- Covers the gap between two coupled links of a robot, through which the coupling screws are tightened.
- The gap is 13 mm wide. On one side is a face of 145 mm diameter, on the other one of 149 mm (145 mm in one of the three places). The 149 mm face is a joint's housing and turns past the ring, which stands still with the flange; the 145 mm one in the third place doesn't turn.
- Next to the 145 mm face a flange of 143 mm diameter and 6 mm width fills the bottom of the gap. Beyond it is an open groove with the screw heads, which reach out to 138 mm diameter.
- The ring goes on last, with both links in place, and comes off again for service.
- A rubber band 12 mm wide, with a free bore of 144 mm, is stretched over it and seals its slit.
- Dust and spatter; no load but the band's squeeze.
- 300 a year.

Both neighbours are bigger than the 143 mm seat, so a closed ring could never get there. This one has a 1 mm slit and is opened, passed round the flange and let go.

How far it may be opened depends on its wall. At 1.5 mm, even bending it out flat strains the surface by only 1.5 / (2 x 72.25) = 1%, which PA12 takes.

The bore is the flange's 143 mm. The outside is 146 mm, so the band, 144 mm when free, is always in tension and holds the ring on its seat. The ring is 12.5 mm wide, 0.5 mm less than the gap, so that the housing turns clear of it. That 0.5 mm stays open all round, and the band doesn't cover it: fine dust can get into the groove, and at the joints only the reducer's own lip seal keeps it from the gears. Half of the ring's width sits on the flange, and the rest bridges the groove clear of the screw heads.

It is sintered from nylon powder. At 300 a year that saves a mould for a part with no fine detail.

The part in FreeCAD (millimetres):

```python
"""Large cover ring. Slit, so that it springs over the flange once the screws are tight."""

import FreeCAD as App
import Part
from FreeCAD import Vector

d = 149
front = 13  # width of the coupling's gap, where the housing begins
COVER = 1.5
flange_d = d - 4 * COVER

height = front - 0.5
outside = Part.makeCylinder(flange_d / 2 + COVER, height)
inside = Part.makeCylinder(flange_d / 2, height)
slit = Part.makeBox(d, 1, front, Vector(0, -0.5, 0))

ring = outside.cut(inside).cut(slit)

result = ring
Part.show(result)
```
